- Job: one of two stub shafts on which a small camera tilts inside a dry dome.
- Datum: distance along the tilt axis from the camera's middle plane.
- 15 to 20: cheek of the aluminium camera cradle, with a reamed 5 mm hole. The shaft must stay fast in it.
- 22 to 27: ball bearing 5 × 11 × 5, in a block that ends at 30 and has an 8.5 mm hole beyond the bearing.
- 31 to 43, on one side only: a gear with a 5.03 mm bore and an M3 set screw at 39.5.
- The dome's inner radius is 50, about the point 0.
- Torque: 0.4 N m, 0.6 at the stop. Speed 60°/s, through half a turn.
- One design for both sides; 30 a year.

Everything sits on one 5 mm axis, so this is a turned pin, 28 mm long, in 316.

The inner 5 mm is a stub of 5.02, knurled and pressed into the cheek. At 0.6 N m it must hold 0.6/0.0025 = 240 N round its surface, and the knurl does that without a cross pin, for which the cheek has little room.

A collar 2 mm wide fills the space between cheek and bearing. It stops the press fit at the right depth and locates the bearing. At 6.6 mm across it touches only the inner ring.

The rest is a plain 5 mm journal for bearing and gear. Torsion there is 16 × 600/(π × 5³) = 24 MPa. A flat 0.5 deep, over the last 7 mm, gives the set screw a seat and keeps its burr out of the gear's bore. The side without a gear uses the same shaft, which saves a second set-up.

The part in build123d (millimetres):

```python
"""Tilt shaft."""

import math
from build123d import *

GEAR_W = 5
GEAR_HUB = (18, 12)
BLOCK_Y = 22
BLOCK_T = 8
TILT_SHAFT_D = 5
CHEEK_IN = 15
CHEEK_OUT = 20
GEAR_Y = BLOCK_Y + BLOCK_T + 1
TILT_SHAFT = [(0, CHEEK_IN), (TILT_SHAFT_D + 0.02, CHEEK_IN, 0.4), (TILT_SHAFT_D + 0.02, CHEEK_OUT), (6.6, CHEEK_OUT), (6.6, BLOCK_Y), (TILT_SHAFT_D, BLOCK_Y), (TILT_SHAFT_D, GEAR_Y + GEAR_HUB[1], 0.4), (0, GEAR_Y + GEAR_HUB[1])]
SHAFT_FLAT = 0.5


def outline(corners, plane=Plane.XY):
    """A face from corners, each rounded by its radius."""
    points, runs = [Vector(x, y) for x, y, _ in corners], []
    for k, p in enumerate(points):
        a, b, r = (points[k - 1] - p).normalized(), (points[(k + 1) % len(points)] - p).normalized(), corners[k][2]
        half = math.radians(a.get_angle(b)) / 2
        runs.append((p + a * r / math.tan(half), p + (a + b).normalized() * (r / math.sin(half) - r), p + b * r / math.tan(half)) if r else (p, p, p))
    edges = []
    for k, run in enumerate(runs):
        edges.append(Edge.make_line(runs[k - 1][2], run[0]))
        if corners[k][2]:
            edges.append(Edge.make_three_point_arc(*run))
    return plane * Face(Wire(edges))


def half_section(profile):
    """(radius, z) of a turned profile, with its chamfers."""
    points, out = [Vector(p[0] / 2, p[1]) for p in profile], []
    for k, p in enumerate(points):
        size = profile[k][2] if len(profile[k]) > 2 else 0
        out += [p + (q - p).normalized() * size for q in (points[k - 1], points[(k + 1) % len(points)])] if size else [p]
    return [(p.X, p.Y) for p in out]


def turned(profile):
    return outline([(r, z, 0) for r, z in half_section(profile)], Plane.XZ)


with BuildPart() as part:
    revolve(turned(TILT_SHAFT), Axis.Z)
    with Locations((TILT_SHAFT_D / 2 - SHAFT_FLAT, 0, GEAR_Y + GEAR_W)):
        Box(2, TILT_SHAFT_D, GEAR_HUB[1], align=(Align.MIN, Align.CENTER, Align.MIN), mode=Mode.SUBTRACT)

result = part.part
```
